Each leg support of a patient trolley hangs from a fixed 9.5 mm steel bar and swings through 87.5°. We need its hinge part, which joins the support's two side tubes to that bar. Two supports per trolley make 400 a year.

The side tubes are 25.4 mm square, with centres 153 mm apart. Their centrelines pass 6.7 mm behind the bar's axis, and their ends can be cut to suit. The seat's own hinge parts stand on the same bar, 180.4 mm apart, and the support moves between them. With the support level, nothing at the hinge may rise more than 9 mm above the bar's axis, where the seat pad's underside lies.

The drive that swings the support can load the hinge with up to 6 kN. Movement is slow and occasional, and the parts are wiped down daily.

I make the hinge as one tube across both side tubes. Two short pieces would have to be lined up during welding; a single bore is straight by itself, and it also ties the tops of the side tubes together.

It is drawn S355 tube, 16 mm outside with a 10 mm bore, sawn to 178.4 mm. That is flush with the outer faces of the side tubes and leaves 1 mm to the seat's hinge parts at each end.

The 8 mm radius stays 1 mm under the 9 mm limit. The bore gives 0.5 mm of clearance on the 9.5 mm bar, enough for a slow hinge that must still go together after welding. At 6 kN the mean pressure is 6,000 / (9.5 × 178.4) = 3.5 MPa, but the thin bar bends within its clearance, so the load gathers at the tube's ends. If it rests on 9.5 mm of length at each end, the pressure there is 6,000 / (2 × 9.5 × 9.5) = 33 MPa. That is far below the steel's yield of 355 MPa, so steel on steel will do for this slow, occasional movement, with grease in the bore.

The side tubes are coped to the knuckle's 16 mm diameter and welded to it. The bore is masked when the frame is powder coated.

CAD program (FreeCAD, mm):

```python
"""Leg knuckle."""

import FreeCAD as App
import Part
from FreeCAD import Vector

LIGHT_W = 25.4
LEG_KNUCKLE_D = 16
KNUCKLE_BORE = 10
LEG_TUBE_Y = 76.5
LEG_W = 2 * LEG_TUBE_Y + LIGHT_W
d = LEG_KNUCKLE_D
length = LEG_W
bore = KNUCKLE_BORE

origin = Vector(0, 0, 0)
axis = Vector(0, 1, 0)

half = Part.makeCylinder(d / 2, length / 2, origin, axis).cut(
    Part.makeCylinder(bore / 2, length / 2, origin, axis)
)
result = half.fuse(half.mirror(origin, axis))

Part.show(result)
```
